Outer half of the gearbox arm on a robot's left wheel. Datum: axle line at the gear case's mouth; x rearward, z up, w outward, mm.

- Motor (-46,23), outboard: 6.2 spigot, two M3 at radius 8.5, on a line falling 12 degrees rearward.
- Gear pins, 3 diameter, ending at w=4.1: A(-49.5,6.4), B(-35.7,-5.2), C(-21.6,5.8). Gear faces: w=-0.4, -3.8, -7.7.
- Case mouth: joined circles round motor, A, B, C, axle; radii 12.7, 15.3, 15.6, 15, 18.3. Grease inside. 2.2 screws: (-16.5,-16), (-62.5,20.5), (19.5,-10.5).
- Axle bearings 6x13x5: w -6 to -1, 11 to 16.
- Pivot pin, 4 diameter: (-65,-14), guided to w=12.7.
- Switch, seat w=4.4: 2 mm screws (-53.4,-9.9), (-47.5,-7.1).
- Stops: up, a rib 8.7 above the axle at w=7; down, a plate 3.1 from B's centre, w 3.5 to 12.

Wheel load 44 N, centred at w=21.5. 3,000 yearly.

This plate sets the gears' distances while the wheel pulls on it from outside, so it is moulded in nylon with 30 % glass. The plate itself is only 2 mm thick; the bosses do the work.

The wheel hangs 8 mm outside the outer bearing's middle. With the bearings 17 mm apart, the outer one carries 44 × 25 / 17 = 65 N, and about twice that if the tyre also slides sideways. Its boss is 17.6 mm across, about 2 mm of wall round a 13.1 mm seat, and its upper side is also the arm's upper stop. Each seat guides on a 3 mm land and ends at a shoulder.

The pins sit in 3.1 mm blind seats with 4 mm lands, in bosses that reach to 0.15 mm from each gear. Boss B runs on to w=9.5 and is the lower stop; a 2 mm hole in it limits sink. The pivot tube, 9 mm across, guides on its last 6 mm. A lip 0.9 mm deep enters the case mouth with 0.15 mm of play, which locates the halves and holds the grease.

CAD program (build123d, mm):

```python
"""Left motor plate. x points rearward, y up and z outward (the brief's w); the brief's datum lies at (0, 36, 95)."""

import functools
import math
from build123d import *

def step(point, length, angle):
    return point[0] + length * math.cos(math.radians(angle)), point[1] + length * math.sin(math.radians(angle))


def lean(height, angle):
    return height * math.tan(math.radians(angle))


DRAFT = 1
CLEAR_D = 3.3
SMALL_BOSS_D = 5.2
SMALL_CLEAR_D = 2.5
SLIP = 0.1
RUN = 0.15
WHEEL_D = 72
DROP = 30
AXLE, PIVOT, PIVOT_D = (0, WHEEL_D / 2), (-65, 22), 4
STAGES = [(0.5, 15, 53), (0.6, 15, 45), (0.7, 15, 36), (0.8, 16, 40)]  # module, pinion, wheel: 63.6 to 1
STAGE_ANGLES = [78, 140, 218, 165]  # from each wheel toward its pinion
FACES = [3, 3.5, 4, 6.4]  # the last stages bear the 1.25 N m at which a fully laden tyre slips in a bump
SHIFTS = [0.3, 0.3, 0, 0.2]
GEAR_GAP = 0.4
SHAFTS = [AXLE]  # motor, three stepped gears, axle
for (module, pinion, wheel), angle in zip(STAGES[::-1], STAGE_ANGLES[::-1]):
    SHAFTS.insert(0, step(SHAFTS[0], module * (pinion + wheel) / 2, angle))
CASE_W = 74
PLATE_W = 95
PLATE_OUT_W = 97
GEAR_W = [PLATE_W - sum(face + GEAR_GAP for face in FACES[:k + 1]) for k in range(4)]  # inboard face of each stage's wheel
GEAR_PIN_D, GEAR_PIN_L, GEAR_BOSS_D = 3, 24, 6.4
GEAR_PIN_W, PIN_FLOAT, STOP_BOSS_W = CASE_W + 1.1, 0.15, PLATE_OUT_W + 7.5
CASE_SCREWS = [(-16.5, 20), (-62.5, 56.5), (19.5, 25.5)]
AXLE_BEARING, BEARING_W, BEARING_BOSS_D = (6, 13, 5), (89, 106), 17.6  # 686
PIVOT_TUBE_D = 9
PIVOT_TO_W = 107.7
MOTOR_SCREW_R = 8.5
MOTOR_BOSS_D = 6.2
MOTOR_TURN = STAGE_ANGLES[0] + 90
MOTOR_SCREWS = [step(SHAFTS[0], r, MOTOR_TURN) for r in (-MOTOR_SCREW_R, MOTOR_SCREW_R)]
ARM_L = math.dist(PIVOT, AXLE)
ARM_SWING = math.degrees(math.asin((AXLE[1] - PIVOT[1]) / ARM_L) - math.asin((AXLE[1] - DROP - PIVOT[1]) / ARM_L))


def swung(point, angle=ARM_SWING):
    """Where a point of the wheel arm lies once the arm has dropped by angle."""
    heading = math.degrees(math.atan2(point[1] - PIVOT[1], point[0] - PIVOT[0]))
    return step(PIVOT, math.dist(PIVOT, point), heading - angle)


CAP_Z = swung(SHAFTS[2])[1] - GEAR_BOSS_D / 2 + 0.1  # boss B lands on the lower stop's plate at full drop
SWITCH_W = PLATE_OUT_W + 2.4
SWITCH_PITCH = 6.5
SWITCH_PRESSED = 6.6  # at full drop
SWITCH = swung((-49.5, CAP_Z + SWITCH_PRESSED), -ARM_SWING)
SWITCH_SCREWS = [step(SWITCH, way * SWITCH_PITCH / 2, ARM_SWING) for way in (-1, 1)]


class Outline(BaseSketchObject):
    """A polygon; a corner (x, y, r) is rounded."""

    def __init__(self, corners, mode=Mode.ADD):
        with BuildSketch() as sketch:
            Polygon(*(c[:2] for c in corners), align=None)
            for x, y, r in (c for c in corners if len(c) == 3):
                fillet(sketch.vertices().sort_by_distance((x, y, 0))[0], r)
        super().__init__(sketch.sketch, mode=mode)


class Turned(BasePartObject):
    """A profile of (radius, z) corners revolved about z, all round or between two bearings."""

    def __init__(self, profile, span=(-180, 180), mode=Mode.ADD):
        with BuildPart() as body:
            with BuildSketch(Plane.XZ.rotated((0, 0, 180 - span[1]))):
                Outline(profile)
            revolve(axis=Axis.Z, revolution_arc=span[1] - span[0])
        super().__init__(body.part, mode=mode)


class Boss(Turned):
    """A round boss or hole, d across at its root and narrowing by the draft toward its tip, whose edge r rounds."""

    def __init__(self, d, root, tip, draft=DRAFT, mode=Mode.ADD, r=0):
        edge = d / 2 - lean(abs(tip - root), draft), tip
        super().__init__([(0, root), (d / 2, root), (*edge, r) if r else edge, (0, tip)], mode=mode)


class Bore(Boss):
    """A straight hole."""

    def __init__(self, d, start, end):
        super().__init__(d, start, end, 0, Mode.SUBTRACT)


class Pilot(Boss):
    """A drafted hole, d across at its middle."""

    def __init__(self, d, mouth, end):
        super().__init__(d + lean(abs(end - mouth), 0.6), mouth, end, 0.6, Mode.SUBTRACT)


class Seat(Turned):
    """A hole with a drafted lead-in, and a straight land at its end that guides."""

    def __init__(self, d, mouth, end, land):
        start = end + math.copysign(land, mouth - end)
        super().__init__([(0, mouth), (d / 2 + max(0.1, lean(abs(mouth - start), 0.6)), mouth), (d / 2, start), (d / 2, end), (0, end)], mode=Mode.SUBTRACT)


def tip_radius(module, teeth, shift):
    return module * (teeth / 2 + 1 + shift)


def wheel_tip(stage):
    module, _, teeth = STAGES[stage]
    return tip_radius(module, teeth, -SHIFTS[stage])


def lobes(grow):
    """Place and diameter of the room round the motor's screws and round each gear wheel, at the case's rim."""
    radii = [MOTOR_SCREW_R + 4.2] + [wheel_tip(stage) + 1.7 for stage in range(len(STAGES))]
    return [(shaft, 2 * (r + grow)) for shaft, r in zip(SHAFTS, radii)]


def lobe_outline(grow):
    with BuildSketch() as outline:
        for shaft, d in lobes(grow):
            with Locations(shaft):
                Circle(d / 2)
    return outline.sketch


@functools.cache
def make_left_motor_plate():
    _, outside, width = AXLE_BEARING
    pin_end = GEAR_PIN_W + GEAR_PIN_L + PIN_FLOAT
    with BuildPart() as plate:
        with BuildSketch(Plane.XY.offset(PLATE_W)):
            add(lobe_outline(1.8))
            with Locations(*CASE_SCREWS):
                Circle(SMALL_BOSS_D / 2 + 0.6)
            with Locations(PIVOT):
                Circle(PIVOT_TUBE_D / 2 + 0.1)
            Outline([step(PIVOT, 4.4, -80), step(SHAFTS[2], 9, -90), SHAFTS[1], step(SHAFTS[1], 14, 170), step(PIVOT, 4.4, 175)])
            Outline([SHAFTS[0], SHAFTS[3], step(SHAFTS[3], 15, 80), step(SHAFTS[0], 13, 60)])
        extrude(amount=PLATE_OUT_W - PLATE_W)
        with BuildSketch(Plane.XY.offset(PLATE_W)):  # lip that locates the case and keeps the grease in
            add(lobe_outline(-0.15))
            add(lobe_outline(-1.1), mode=Mode.SUBTRACT)
        extrude(amount=-0.9)
        for k, (shaft, w, face) in enumerate(zip(SHAFTS[1:4], GEAR_W, FACES)):
            with Locations(shaft):
                Boss(GEAR_BOSS_D, PLATE_W, w + face + 0.15)
                Boss(GEAR_BOSS_D, PLATE_OUT_W, STOP_BOSS_W if k == 1 else pin_end + 1.5)
                Seat(GEAR_PIN_D + SLIP, w + face + 0.15, pin_end, 4)
                if k == 1:  # this boss is longer: it is the arm's stop
                    Pilot(2, pin_end, STOP_BOSS_W - 2)
        with Locations(AXLE):
            Boss(BEARING_BOSS_D, PLATE_W, BEARING_W[0])
            Boss(BEARING_BOSS_D, PLATE_OUT_W, BEARING_W[1] + width)
            Boss(outside - 1.8, BEARING_W[0], PLATE_W, 0.6, Mode.SUBTRACT)
            Boss(outside - 1.6, BEARING_W[1] + width, PLATE_W, 0.6, Mode.SUBTRACT)
            Seat(outside + SLIP, BEARING_W[0], BEARING_W[0] + width, 3)
            Seat(outside + SLIP, BEARING_W[1] + width, BEARING_W[1], 3)
        with Locations(PIVOT):
            Boss(PIVOT_TUBE_D, PLATE_OUT_W, PIVOT_TO_W)
            Seat(PIVOT_D + RUN, PLATE_W, PIVOT_TO_W, 6)
        with Locations(*SWITCH_SCREWS):
            Boss(4.6, PLATE_OUT_W, SWITCH_W)
            Bore(1.6, PLATE_W, SWITCH_W)
        with Locations(SHAFTS[0]):
            Bore(MOTOR_BOSS_D + 0.1, PLATE_W, PLATE_OUT_W)
        with Locations(*MOTOR_SCREWS):
            Bore(CLEAR_D, PLATE_W, PLATE_OUT_W)
        with Locations(*CASE_SCREWS):
            Bore(SMALL_CLEAR_D, PLATE_W, PLATE_OUT_W)
    return plate.part


result = make_left_motor_plate()
```
